An actuator's plastic drive nut needs a core that passes 6,000 N of push and 4,000 N of pull from its Tr16 thread, 16.5 mm over the roots, to a steel rod. Counting from the nut's rear face, the plastic body is 25.8 mm in diameter and ends at 29 mm, where the rod begins with an M23 x 1 internal thread; the thread's plastic lining runs on to 41 mm, and there a stop ring of 21.7 mm outside diameter meets the core at the end of travel. Plastic is injected from one side at 20 mm and has to reach the thread inside, as well as a cam opposite the gate and two fins at right angles to it; 20,000 a year.

The core has to lie between thread and body, so it is a tube: 23 mm outside, 19 mm inside, turned from S355 precision tube. It runs from 3 to 41 mm, which leaves plastic over its rear end, and its last 12 mm carry the M23 x 1 thread for the rod.

Plastic doesn't bond to steel, so eight grooves in the bore, 2 mm wide and 1 mm deep, take the load: 6,000 N / (8 x 63 mm²) = 12 MPa on the acetal, a little more where the holes cut them. The wall under a groove sees 6,000 / 69 mm² = 87 MPa.

Two 5 mm cross holes at 20 mm, square to each other, give four openings. One faces the gate and feeds the thread; the others tie cam and fins to the plastic inside. Even there, with 49 mm² left, the stress stays below 125 MPa.

CAD program (OpenSCAD, mm):

```openscad
// Nut sleeve.

$fn = 96;

NUT_L = 41;
// a steel sleeve in the nut takes the load from the acetal thread to the rod
SLEEVE_FROM = 3;
SLEEVE_BORE = 19;
SLEEVE_HOLE = 5;
SLEEVE_HOLE_WAYS = [0, 90];  // one cross hole ties the fins to the thread; the other ties the cam and faces the gate
SLEEVE_GROOVE_D = 21;
SLEEVE_GROOVE_W = 2;
SLEEVE_GROOVES = [5:3:26];
CAM_FLAT = [18, 20];
NUT_PARTING = CAM_FLAT[1];
ROD_D = 26;
ROD_THREAD = 23;

module nut_sleeve() {
    out = ROD_THREAD / 2;
    bore = SLEEVE_BORE / 2;
    groove = SLEEVE_GROOVE_D / 2;
    grooves = [
        for (z = SLEEVE_GROOVES)
            each [[bore, z], [groove, z], [groove, z + SLEEVE_GROOVE_W], [bore, z + SLEEVE_GROOVE_W]]
    ];

    difference() {
        rotate_extrude()
            polygon([
                [bore, SLEEVE_FROM],
                each grooves,
                [bore, NUT_L],
                [out - 0.7, NUT_L],
                [out, NUT_L - 0.7],
                [out, SLEEVE_FROM]
            ]);

        for (way = SLEEVE_HOLE_WAYS)
            translate([0, 0, NUT_PARTING])
                rotate([0, 90, way])
                    cylinder(d = SLEEVE_HOLE, h = 2 * ROD_D, center = true);
    }
}

nut_sleeve();
```
